Behind the nose gear stands a cross wall with its front face at x 450 from the spinner's tip. The cargo pod drops past at x 461, so nothing may stick out there. z is from the ground, y from the centreline.

The shell's inside is 152 mm to each side, from z 376 to 754. Neighbours:

- two steering blocks in front, with M5 threads at y ±11, z 396 and 566.5
- two longerons 9 thick, inner faces at y ±60, 22 deep under the roof
- a 25 × 0.5 strip under the roof's ridge
- deck tabs 30 × 6 at y ±80, underside z 560
- battery shelf, top at z 464; packs 65 high, out to y ±122, slide aft through the wall
- a key for M6 screws at y ±94, z 427
- looms and hoses, out to y ±122, between z 655 and 696

In a hard landing the upper block pushes up with 1.2 kN. Thirty a year.

A flat wall with many openings and glued edges suits laser-cut birch plywood. At 9 mm it leaves 2 mm to the passing pod, so the M5 heads must be flush. Their holes are countersunk to 11.2 mm on the aft face.

The countersink leaves 6.15 mm of straight hole. Half of 1.2 kN on a 5 mm screw is then 600 / (5 × 6.15) = 20 MPa of bearing.

The battery window is 256 × 80 mm. Its sill lies at z 464, level with the shelf, so the packs slide straight out with 6 mm to spare at each side. The upper window, 252 × 60 mm, passes looms and hoses. Two 12 mm holes admit the key. A further window of 140 × 28 mm lies between the lower screws and the shelf.

Open notches in the top edge take longerons and roof strip from above, and two slots take the deck tabs, with 0.2 mm of play along the tab.

The model, in FreeCAD:

```python
"""Bulkhead, drawn flat: x runs across from the centreline, y up from the ground, and z aft from the wall's front face."""

import math
import FreeCAD as App
import Part
from FreeCAD import Vector

LEFT, RIGHT = -1, 1
SIDES = (LEFT, RIGHT)
PLY, THICK_PLY = 6, 9
BOND = 0.1
SLOT_PLAY = 0.2
CLEAR = {3: 3.4, 4: 4.5, 5: 5.5, 6: 6.6, 8: 9, 10: 11}
COUNTERSINK = 11.2  # for ISO 10642 M5
NOSE_X = 352
TAIL_X = 2490
HULL_WALL, CROWN = 1.5, 3
SPINE_X, SPINE_Z, SPINE_END_Z = 1900, 764, 654  # the spine runs straight from here to the tail
HULL_WIDTH = [(NOSE_X, 150), (459, 154), (620, 163), (780, 168), (1500, 168), (1750, 149), (2000, 114), (2250, 77), (TAIL_X, 43)]
HULL_TOP = [(NOSE_X, 733), (459, 757), (620, 783), (780, 800), (1000, 815), (1250, 820), (1500, 807), (1700, 790), (1860, 771), (SPINE_X, SPINE_Z),
            (2195, 709), (TAIL_X, SPINE_END_Z)]
HULL_SHOULDER = [(NOSE_X, 30), (620, 44), (900, 50), (1500, 54), (1900, 50), (2250, 32), (TAIL_X, 16)]
HULL_BOTTOM = [(NOSE_X, 377), (620, 372), (790, 370), (808, 370), (828, 380), (850, 406), (878, 431), (925, 444), (990, 446), (1075, 438),
               (1156, 417), (1240, 386), (1300, 373), (1500, 383), (1750, 402), (2000, 437), (2250, 483), (TAIL_X, 535)]
HULL_BILGE = [(NOSE_X, 82), (620, 74), (790, 62), (900, 32), (1130, 32), (1300, 62), (1750, 62), (2000, 54), (2250, 42), (TAIL_X, 28)]
BULKHEAD_X = 450
TAB = 30
LONGERON_Y = 60
LONGERON_DEPTH = 22
SEAM_STRIP = (25, 0.5)
SHELF_Z = 458
NOSE_DECK_Z = 560
BLOCK_Z = (386, 556.5)
BLOCK_T = 20
BLOCK_SCREW = 11
TRIM_AT = [(side * 94, 427) for side in SIDES]
KEY_HOLE = 12


def sin(degrees):
    return math.sin(math.radians(degrees))


def cos(degrees):
    return math.cos(math.radians(degrees))


def tan(degrees):
    return math.tan(math.radians(degrees))


def fair(rows, x):
    """The value at x on a smooth curve that passes through the rows and never overshoots them."""
    xs, vs = [r[0] for r in rows], [r[1] for r in rows]
    rates = [(d - c) / (b - a) for a, b, c, d in zip(xs, xs[1:], vs, vs[1:])]
    inner = [2 * p * q / (p + q) if p * q > 0 else 0 for p, q in zip(rates, rates[1:])]
    slopes = [(3 * rates[0] - inner[0]) / 2, *inner, (3 * rates[-1] - inner[-1]) / 2]
    if not xs[0] < x < xs[-1]:
        k = 0 if x <= xs[0] else -1
        return vs[k] + slopes[k] * (x - xs[k])
    k = sum(a <= x for a in xs) - 1
    h = xs[k + 1] - xs[k]
    t = (x - xs[k]) / h
    return (1 + 2 * t) * (1 - t) ** 2 * vs[k] + t * (1 - t) ** 2 * h * slopes[k] + t * t * (3 - 2 * t) * vs[k + 1] + t * t * (t - 1) * h * slopes[k + 1]


def rise(rows, x):
    return fair(rows, x + 0.5) - fair(rows, x - 0.5)


def patch(x, y, radius=0):
    """A block between two ranges, as thick as the wall."""
    block = Part.makeBox(abs(x[1] - x[0]), abs(y[1] - y[0]), THICK_PLY, Vector(min(x), min(y), 0))
    if radius:
        block = block.makeFillet(radius, [e for e in block.Edges if e.BoundBox.ZLength > THICK_PLY / 2])
    return block


def holes(d, *spots):
    return [Part.makeCylinder(d / 2, THICK_PLY, Vector(x, y, 0)) for x, y in spots]


def hull_corner(x, up, inset=0):
    """Half a section's top (up = 1) or bottom (-1): the seam, the corner's start, middle and end, as (y, z)."""
    line, corner = (HULL_TOP, HULL_SHOULDER) if up > 0 else (HULL_BOTTOM, HULL_BILGE)
    half = fair(HULL_WIDTH, x) - inset * math.hypot(1, rise(HULL_WIDTH, x))
    seam = fair(line, x) - up * inset * math.hypot(1, rise(line, x))
    radius = fair(corner, x) - inset
    y, z = half - radius, seam - up * ((half - radius) * tan(CROWN) + radius / cos(CROWN))
    return [(0, seam), *((y + radius * sin(a), z + up * radius * cos(a)) for a in (CROWN, 45, 90))]


def hull_roof(x, y, inset=0):
    (_, seam), start, _, (half, z) = hull_corner(x, 1, inset)
    radius = fair(HULL_SHOULDER, x) - inset
    return seam - abs(y) * tan(CROWN) if abs(y) <= start[0] else z + math.sqrt(radius ** 2 - (abs(y) - half + radius) ** 2)


def hull_section(x, thickness, inset=HULL_WALL + BOND):
    """The room inside the fuselage for a flat frame from x aft."""
    ends = []
    for up in (1, -1):
        faces = [hull_corner(at, up, inset) for at in (x, x + thickness)]
        half, seam = min(f[3][0] for f in faces), up * min(up * f[0][1] for f in faces)
        radius = max(max(fair(HULL_SHOULDER if up > 0 else HULL_BILGE, at) for at in (x, x + thickness)) - inset, 8)
        y, z = half - radius, seam - up * ((half - radius) * tan(CROWN) + radius / cos(CROWN))
        ends.append([(0, seam), *((y + radius * sin(a), z + up * radius * cos(a)) for a in (CROWN, 45, 90))])
    top, bottom = ends
    points = [*bottom, *reversed(top)]
    right = [Vector(y, z, 0) for y, z in points]
    left = [Vector(-y, z, 0) for y, z in reversed(points)]
    edges = []
    for p in (right, left):
        edges += [
            Part.LineSegment(p[0], p[1]).toShape(),
            Part.Arc(p[1], p[2], p[3]).toShape(),
            Part.LineSegment(p[3], p[4]).toShape(),
            Part.Arc(p[4], p[5], p[6]).toShape(),
            Part.LineSegment(p[6], p[7]).toShape(),
        ]
    return Part.Face(Part.Wire(edges))


def strip_notch(x, thickness, up):
    half = SEAM_STRIP[0] / 2 + 0.5
    seat = min(up * hull_corner(at, up, HULL_WALL + 2 * BOND + SEAM_STRIP[1])[0][1] for at in (x, x + thickness)) - half * tan(CROWN)
    return patch((-half, half), (up * seat, up * (seat + 20)))


FRONT_PAIR = (LONGERON_Y, THICK_PLY, LONGERON_DEPTH)  # y, thickness, depth


def longeron_top(x, pair):
    y, thickness, _ = pair
    return hull_roof(x, y + thickness, HULL_WALL + BOND)


def longeron_notches(x, thickness, pair):
    y, width, depth = pair
    seat = min(longeron_top(x, pair), longeron_top(x + thickness, pair)) - depth
    return [patch((side * (y - SLOT_PLAY / 2), side * (y + width + SLOT_PLAY / 2)), (seat, seat + 60)) for side in SIDES]


BULKHEAD_TAB = 80
BLOCK_SCREWS = [(side * BLOCK_SCREW, z + BLOCK_T / 2) for z in BLOCK_Z for side in SIDES]

piece = hull_section(BULKHEAD_X, THICK_PLY).extrude(Vector(0, 0, THICK_PLY))
cuts = [strip_notch(BULKHEAD_X, THICK_PLY, 1)]
cuts += longeron_notches(BULKHEAD_X, THICK_PLY, FRONT_PAIR)
cuts.append(patch((-128, 128), (SHELF_Z + PLY, NOSE_DECK_Z - 16), 6))  # the sill is flush with the shelf: the batteries slide out this way
cuts += holes(KEY_HOLE, *TRIM_AT)  # for the key of the trim screws
cuts.append(patch((-70, 70), (BLOCK_Z[0] + BLOCK_T + 8, SHELF_Z - 16), 12))
cuts.append(patch((-126, 126), (654, 714), 14))
for y in (-BULKHEAD_TAB, BULKHEAD_TAB):
    cuts.append(patch((y - (TAB + SLOT_PLAY) / 2, y + (TAB + SLOT_PLAY) / 2), (NOSE_DECK_Z - 2 * SLOT_PLAY, NOSE_DECK_Z + PLY)))
cuts += holes(CLEAR[5], *BLOCK_SCREWS)
sink = (COUNTERSINK - CLEAR[5]) / 2
for y, z in BLOCK_SCREWS:  # the heads lie flush, for the pod drops past them
    cuts.append(Part.makeCone(CLEAR[5] / 2, COUNTERSINK / 2, sink, Vector(y, z, THICK_PLY - sink)))
for tool in cuts:
    piece = piece.cut(tool)

result = piece.removeSplitter()
Part.show(result)
```
